A boat's sail has an aluminium mast tube, 92 mm outside and 78 inside, that must stand on a stainless steel shaft and lift off again after years at sea. This part fills the space between them. The shaft's top is 70.85 mm across and 132 mm long above a 45-degree cone, which widens to a 77.5 mm shoulder. The uppermost 6 mm of the shaft taper to 66.85 mm. The tube's square end stands 3 mm above the floor of an aluminium socket, and that floor is 0.25 mm above the cone's foot. Wind pushes the sail with 1.3 kN, 1.6 m above that floor, and the sail weighs under 1 kN. Rainwater collects in the tube and drains at the shaft's top. The two metals must not touch here. Build rate: 24 a year.

Wet aluminium on stainless steel corrodes and seizes, so the bush has to insulate as well as bear load. Phenolic laminate does both, and I turn it from laminated tube.

It is 135 mm long, up to the shaft's top, because length is what lowers the pressure. A moment of 2.0 kN·m over 126 mm of contact gives 6 × 2,000,000 / (71 × 126²) = 11 MPa, which the laminate carries easily.

The bore is 71 mm. Its 0.15 mm of play keeps the sail from rocking and leaves room for the laminate to swell. At the foot it opens by 3 mm at 45 degrees and sits on the shaft's cone, which takes the weight and centres the sail as it is lowered.

Outside it is 77.6 mm, leaving 0.2 mm all round for epoxy. A flange of 92 by 3 mm fills the gap under the tube's end.

The model, in build123d:

```python
"""Spar bush. Its bore carries the sail's moment and its cone the weight. Bush, mast tube and socket are bonded together on a mandrel of the shaft's sizes."""

from build123d import *

SAIL_FOOT_Z = 1320
SPAR_D = 92
SPAR_WALL = 7
SPAR_SOCKET = 15
SPAR_GLUE = 0.4
SPAR_BUSH_BORE = 71
SPAR_BUSH_FLANGE_T = 3
SPAR_BUSH_LEAD = 3
SOCKET_Z = SAIL_FOOT_Z - SPAR_SOCKET
SPAR_BORE = SPAR_D - 2 * SPAR_WALL
SHAFT_TOP_Z = 1440


def turned(points):
    """Half section of a round piece, from (diameter, height) corners."""
    return Plane.XZ * Face(Wire.make_polygon([(d / 2, z, 0) for d, z in points]))


SPAR_BUSH_D, SPAR_BUSH_L = SPAR_BORE - SPAR_GLUE, SHAFT_TOP_Z - SOCKET_Z
SPAR_BUSH_OUTSIDE = [(SPAR_D, 0), (SPAR_D, SPAR_BUSH_FLANGE_T), (SPAR_BUSH_D, SPAR_BUSH_FLANGE_T), (SPAR_BUSH_D, SPAR_BUSH_L - 1), (SPAR_BUSH_D - 2, SPAR_BUSH_L)]
SPAR_BUSH_INSIDE = [(SPAR_BUSH_BORE + 2 * SPAR_BUSH_LEAD, 0), (SPAR_BUSH_BORE, SPAR_BUSH_LEAD), (SPAR_BUSH_BORE, SPAR_BUSH_L)]
points = SPAR_BUSH_OUTSIDE + SPAR_BUSH_INSIDE[::-1]

section = turned(points)
with BuildPart() as piece:
    revolve(section, Axis.Z)

result = piece.part
```
